Design the left end wall of the gas bay in a chemical pump console, where the plant's air at 6 bar and its nitrogen are plugged in by hand and a light tower is carried outside; the bay sees acid fumes, and 20 walls are needed a year. The wall fills a gap 178 mm wide and 312 mm high between two polypropylene corner posts 12 mm thick and two polypropylene decks, flush with the posts outside. On its upright centre line, measured from the lower deck, sit two couplers with G1/4 shanks 18 mm long and bodies 28 mm across, at 98 and 162 mm, and at 285 mm the cable socket of the 0.3 kg tower's bracket, with an M5 thread 14 mm to each side of it.

This is a flat wall with a few holes, so it is routed from 12 mm polypropylene sheet, which stands the fumes and welds to the posts and decks. A 2 mm bevel round the outer face takes the weld bead.

Both coupler holes are tapped G1/4 right through. The 18 mm shank leaves 6 mm inside the wall, enough for a 4 mm lock nut, so the plastic thread doesn't hold the coupler alone while hoses are plugged in and pulled off. At 64 mm pitch the 28 mm bodies leave 36 mm between them for fingers.

The tower's bracket is screwed on from inside through two 5.5 mm holes, which keeps the screw heads off the outer face. Between them a 14 mm hole lets the cable's plug reach the socket, so the cable never runs outside. That leaves 4.25 mm of plastic between the holes (14 - 7 - 2.75), which is acceptable under a tower weighing only 3 N.

The part in FreeCAD (millimetres):

```python
"""Gas bay side. Its origin is the middle of the outer face, with y up and z outward.
The heights below count from the machine's floor; the lower deck's top is at 1078 (BAY_Z)."""

import FreeCAD as App
import Part
from FreeCAD import Vector

G14 = (13.16, 1.337)
CLEAR = {3: 3.4, 4: 4.5, 5: 5.5, 6: 6.6, 8: 8.5}  # clearance holes
WALL = 12
CORNER = 38  # outside radius of the posts
SEAM = 2  # weld bevel round each wall
CON_D = 254
MID_Z, TOP_Z = 1066, 1390  # undersides of the lower and the upper deck
BAY_Z = MID_Z + WALL
BAY_SIDE = (CORNER, CON_D - CORNER, BAY_Z, TOP_Z)
COUPLER_Z = (1240, 1176)  # air, nitrogen
TOWER_Z = 1385
TOWER_SCREWS, TOWER_CABLE, TOWER_PLUG = [(-14, -22), (14, -22)], -22, 14


def mid(panel):
    return (panel[0] + panel[1]) / 2, (panel[2] + panel[3]) / 2


def span(panel):
    return panel[1] - panel[0], panel[3] - panel[2]


def top_edges(part):
    return [e for e in part.Edges if e.CenterOfMass.z > -0.01]


def board(panel, thickness=WALL):
    """A centred plate under z = 0. Gives it and its face, the origin from which places count as on the machine."""
    width, height = span(panel)
    part = Part.makeBox(width, height, thickness, Vector(-width / 2, -height / 2, -thickness))
    x, y = mid(panel)
    return part, Vector(-x, -y, 0)


def wall(panel, thickness=WALL):
    """A board with a weld bevel round its outer face."""
    part, face = board(panel, thickness)
    return part.makeChamfer(SEAM, top_edges(part)), face


def drill(part, face, places, d, depth=WALL):
    holes = [Part.makeCylinder(d / 2, depth, face + Vector(x, y, -depth)) for x, y in places]
    return part.cut(holes)


part, face = wall(BAY_SIDE)
face = face + Vector(CON_D / 2, 0, 0)
part = drill(part, face, [(0, z) for z in COUPLER_Z], G14[0])
part = drill(part, face + Vector(0, TOWER_Z, 0), TOWER_SCREWS, CLEAR[5])
part = drill(part, face, [(0, TOWER_Z + TOWER_CABLE)], TOWER_PLUG)

result = part
Part.show(result)
```
